Please design the member that stiffens the antenna mast of a survey vehicle. All lengths run along its axis from the point where it leaves the mast's foot.

It reaches 34 mm below that point and is bonded into the foot for about 32 mm of that. Above, it runs inside a streamlined plastic blade, 24 mm thick and 308 mm long (295 mm high, as the mast leans 17° aft), which must keep at least 1.5 mm of wall on each side. Stop 12 mm short of the blade's top, where a strobe sits. A 900 MHz dipole, 9.8 mm in diameter and 170 mm long, goes inside your part's upper end and must radiate through it. A connector stem, 9.8 mm in diameter and 12 mm long, is bonded into the lower end, and a 5 mm cable joins the two.

Breaking waves bend it with 80 N m at the foot. It lives in salt water. Quantity: six a year.

The dipole rules out metal and carbon fibre, so this is a tube of glass cloth in epoxy (G-10 or G-11). The antenna and stem need a 10 mm bore. The blade allows up to 21 mm outside, and 20 mm is the round size below that.

The section modulus is π(20⁴ − 10⁴)/(32 × 20) = 736 mm³, so 80 N m gives 109 MPa. A 16 mm tube with the same bore would have 341 mm³ and see 235 MPa. Even 109 MPa is too much for a phenolic laminate: with paper or cotton it breaks at about 100 MPa, with glass cloth at little more, and salt water and repeated waves lower that. Glass cloth in epoxy breaks at over 200 MPa, which is 200/109 = 1.8 times the stress, and lets the dipole radiate too. Salt water and repeated waves eat into that margin as well, and I would still bend a sample to failure first.

Length is 34 + 296 = 330 mm. The tube is sawn square from stock and has no holes or steps: everything is bonded on or in, and a cross hole near the foot would weaken the most loaded section.

The part in CadQuery (millimetres):

```python
"""Mast spar, of glass cloth in epoxy (G-10 or G-11), along x from its lower end, which lies 34 mm below the point where it leaves the foot."""

import math

import cadquery as cq

RAKE = 17
BLADE_H = 295
SPAR_R = 10
SPAR_WALL = 5
SPAR_BELOW = 34

SPAR_L = round(SPAR_BELOW + BLADE_H / math.cos(math.radians(RAKE)) - 12)

spar = cq.Workplane("YZ").circle(SPAR_R).circle(SPAR_R - SPAR_WALL).extrude(SPAR_L)

result = spar
```
